Needed: 3,000 a year of a ring that joins a glass window to a steel vacuum flange and absorbs their different growth. Zero is the ring's flange end; heights run towards the window.

- Flange: a standing steel lip, bore 36.9 H7, 0.3 mm thick, its end at 0. The bore stays straight to 3.3 mm, opens at 40° from the axis to 42.1 mm at 6.4 mm, then steps out to a 46.5 mm well with a 1.2 mm root radius. The ring enters from the well side and is joined at the lip's end.
- Window: a 7056 glass disc, 44.5 mm across, 5.15 ppm/K, fused on hot, its lower face at 7.5 mm.
- Keep 0.5 mm clear of the well.
- Clear view at least 32 mm.
- Air presses the window towards the flange end with 164 N; vacuum inside.
- Repeated bakes at 250 °C; the steel grows 17 ppm/K.

Glass decides the metal: Kovar expands almost as 7056 does, and hot glass bonds to its oxide. Spinning from 0.5 mm sheet wastes far less alloy than turning from solid.

The neck has a 36.2 mm bore and is turned to 36.88 mm outside over 3.5 mm, so it slides through the lip. That leaves a 0.34 mm wall, close to the lip's 0.3 mm, so both bend in a bake and melt evenly in an edge weld. Bending fades over about 1.9 mm, and the glass starts 7.5 mm away.

Above the neck the wall flares at 35° to a flat 45 mm brim at 7.8 mm. The glass settles 0.3 mm into the mouth and bonds over about 2 mm, and air pressure pushes it onto the brim. The brim stays a little over 0.6 mm clear of the well.

The bends have inner radii of 1.0 and 1.5 mm, at least two sheet thicknesses, for spinning. Life in repeated bakes is to be tested.

CAD program (build123d, mm):

```python
"""Sleeve."""

from math import radians, tan
from build123d import *

LIP_BORE = 36.9
BEAD_R = 0.2
VIEW_D = 36.2
WALL = 0.5
NECK_D = LIP_BORE - 0.02  # turned to slide through the lip
SEAT_H = 3.5  # the turned length
RUNOUT_R = 0.5
NECK_H = 4.2
SLEEVE_H = 7.8
FLARE = 35  # degrees from the axis
THROAT_R = 2
BRIM_R = 1.5
BRIM_D = 45
MOUTH_D = VIEW_D + 2 * (SLEEVE_H - NECK_H) * tan(radians(FLARE))


def corners(builder, *points):
    """The vertices of a section that lie at the given (radius, height) points."""
    return [builder.vertices().sort_by_distance(point)[0] for point in points]


throat, mouth = (VIEW_D / 2, NECK_H), (MOUTH_D / 2, SLEEVE_H)
with BuildPart() as sleeve:
    with BuildSketch(Plane.XZ) as section:
        with BuildLine() as inside:
            Polyline((VIEW_D / 2, 0), throat, mouth, (BRIM_D / 2, SLEEVE_H))
            fillet(corners(inside, throat), THROAT_R)
            fillet(corners(inside, mouth), BRIM_R)
            offset(amount=WALL, side=Side.RIGHT)
        make_face()

        # Turned seat for the lip
        with Locations((NECK_D / 2, SEAT_H + RUNOUT_R)):
            RectangleRounded(SEAT_H, 2 * SEAT_H, RUNOUT_R, align=(Align.MIN, Align.MAX), mode=Mode.SUBTRACT)
        fillet(corners(section, (VIEW_D / 2, 0)), BEAD_R)
    revolve(axis=Axis.Z)

result = sleeve.part
```
